Two padded leads leave the belt-worn motor box of a hand orthosis. Where each passes the wall, it must not kink or chafe.

- Lead: 13 mm in diameter, knitted cover, leaving square to the wall.
- Wall: 2.5 mm thick, with a 17 mm round hole that is split between base and lid, so the piece is laid in before the lid closes.
- The lead's pull is taken elsewhere. In an emergency the lead slides out by 25.5 mm, and nothing here may grip it.
- The lead is bent to any side as the arm moves, thousands of times.
- No more than 30 mm may stand out from the wall.
- 200 a year, two for each product.

The job is to ease a bend, not to clamp, so the piece must be soft and loose on the lead. Silicone stands the repeated flexing, and a simple compression mould suits a round shape at this number.

The bore is 14 mm, leaving 0.5 mm a side for the lead to slide outside the neck. The neck is 17.5 mm in a 17 mm hole, so the two shells squeeze it by 0.25 mm all round and it neither rattles nor turns. Silicone keeps its volume, though, so this squeeze closes the bore in the neck by about 0.3 mm a side, to about 13.4 mm, which still leaves the lead about 0.2 mm a side. A bore of 13.4 mm would close to about 12.7 mm there, grip the 13 mm lead by about 0.1 mm a side and could hold it back in an emergency. Flanges of 22 mm, each 2 mm thick, lie on both sides of the wall and keep it in place. Because the hole is split, they never have to be forced through.

Outside, the sleeve reaches 26 mm from the wall. It thins from about 2.25 mm near the flange to 1 mm at its end, so it grows stiffer toward the box and the lead bends in a curve, not at the wall's edge.

The part in CadQuery (millimetres):

```python
"""Strain relief."""

import cadquery as cq

LEAD_D = 13
PLAY = 0.2
WALL = 2.5
RELIEF_NECK, RELIEF_FLANGE, RELIEF_L, RELIEF_SQUEEZE = 17, 22, 26, 0.25
RELIEF_CLOSING = 0.3  # the squeeze closes the bore in the neck by so much a side

bore, neck, flange = LEAD_D / 2 + PLAY + RELIEF_CLOSING, RELIEF_NECK / 2 + RELIEF_SQUEEZE, RELIEF_FLANGE / 2
relief = (
    cq.Workplane("XZ")
    .polyline([
        (bore, -WALL - 2),
        (flange, -WALL - 2),
        (flange, -WALL),
        (neck, -WALL),
        (neck, 0),
        (flange, 0),
        (flange, 2),
        (neck + 0.5, 3.5),
        (bore + 1, RELIEF_L),
        (bore, RELIEF_L),
    ])
    .close()
    .revolve(360, (0, 0, 0), (0, 1, 0))
)

result = relief
```
